Job: hold a single-board computer above the main board of a small robot, at four corners, and clamp the main board to the column below.

- Gap between the two boards: 12 mm.
- From below, an M2.5 stud rises 5 mm above the main board.
- From above, an M2.5 screw reaches 6 mm below the computer's underside.
- The bare ring round each computer hole is about 6 mm across.
- It is fitted from above, before the computer, and tightened to 0.2 N·m with an ordinary hand tool.
- It carries up to 43 N downward.
- Indoor use; the computer is taken off now and then.
- 1,200 a year.

Stud and screw share one M2.5 thread tapped right through. Together they take 5 + 6 = 11 mm of the 12 mm length, so 1 mm stays between their ends and both can clamp.

The body is acetal rod, 5.5 mm in diameter, turned and drilled. It stays inside the computer's bare ring. A round body gives a spanner no hold, so a slot 1.2 mm wide and 0.9 mm deep is milled across the top for a flat screwdriver.

The slot leaves over 10 mm² of end face, so 43 N adds about 4 MPa. Acetal threads relax under steady load, which is the price of the plastic; the screws need checking when the computer is refitted.

CAD program (CadQuery, mm):

```python
"""Computer spacer. Tapped through; a flat screwdriver runs it onto its stud, to 0.2 N m."""

import cadquery as cq

POST_D = 5.5
POST_THREAD = 2.5
POST_CHAMFER = 0.2
DRIVE_SLOT_W, DRIVE_SLOT_H = 1.2, 0.9  # in the top of each computer spacer, as on a DIN 546 round nut
PI_SPACER_L = 12


def sleeve(length, bore):
    return (
        cq.Workplane("XY")
        .circle(POST_D / 2)
        .circle(bore / 2)
        .extrude(length)
        .edges("%CIRCLE")
        .chamfer(POST_CHAMFER)
    )


blank = sleeve(PI_SPACER_L, POST_THREAD)
spacer = (
    blank.faces(">Z")
    .workplane(origin=(0, 0, PI_SPACER_L))
    .rect(DRIVE_SLOT_W, 2 * POST_D)
    .cutBlind(-DRIVE_SLOT_H)
)

result = spacer
```
